- Keeps live motor tags and wires off the metal floor of a servo's bottom cover.
- The floor pocket is 16.3 × 36.9 mm, centred on the cover. Its corners are cut off by 4.7 mm for the case screws and rounded to 1.6 mm. At one end a recess 10.2 mm wide runs 0.8 mm further out, for the rubber round the lead.
- Heights above the floor: lowest wire 0.25 mm, motor can 0.3 mm, tags 0.95 mm.
- 7.4 V. Wires may rub lightly when the car shakes.
- The motor may warm the space to 80 °C.
- Yearly need: 3,000.

Only 0.25 mm is free between floor and wires, which rules out a moulded tray. A sheet of adhesive PC film, 0.125 mm thick, takes half of that. At 7.4 V the thickness is set by rubbing and handling, not by voltage.

It is die cut to the shape of the pocket without the recess for the lead, 0.3 mm smaller all round: 15.7 × 36.3 mm, with corners cut by 4.5 mm and 1.6 mm radii. It then lies flat without climbing the pocket wall. The outline is symmetrical both ways, so it can go in either end first.

The part in build123d (millimetres):

```python
"""Insulator."""

import math
from build123d import *

CASE_W = 20
CASE_L = 40.6
WALL, ROOM_CORNER, ROOM_R = 1, 5.2, 1.6
LIP_W = 0.8
LIP_PLAY = 0.04
INSULATOR_T = 0.125
INSULATOR_GAP = 0.3


def both_halves(points):
    return points + [(-x, y) for x, y in reversed(points)]


def room_corners(inset=0.0):
    """Right half of the room inside the walls; its corners are cut off for the case screws."""
    x, y = CASE_W / 2 - WALL - inset, CASE_L / 2 - WALL - inset
    cut = ROOM_CORNER - inset * (2 - math.sqrt(2))
    return [(x - cut, -y), (x, cut - y), (x, y - cut), (x - cut, y)]


def rounded_outline(half, radius):
    with BuildSketch() as outline:
        Polygon(*both_halves(half), align=None)
        fillet(outline.vertices(), radius)
    return outline.sketch


def room_outline(inset=0.0):
    return rounded_outline(room_corners(inset), ROOM_R)


def insulator_outline():
    return room_outline(LIP_PLAY + LIP_W + INSULATOR_GAP)


with BuildPart() as sheet:
    extrude(insulator_outline(), amount=INSULATOR_T)

result = sheet.part
```
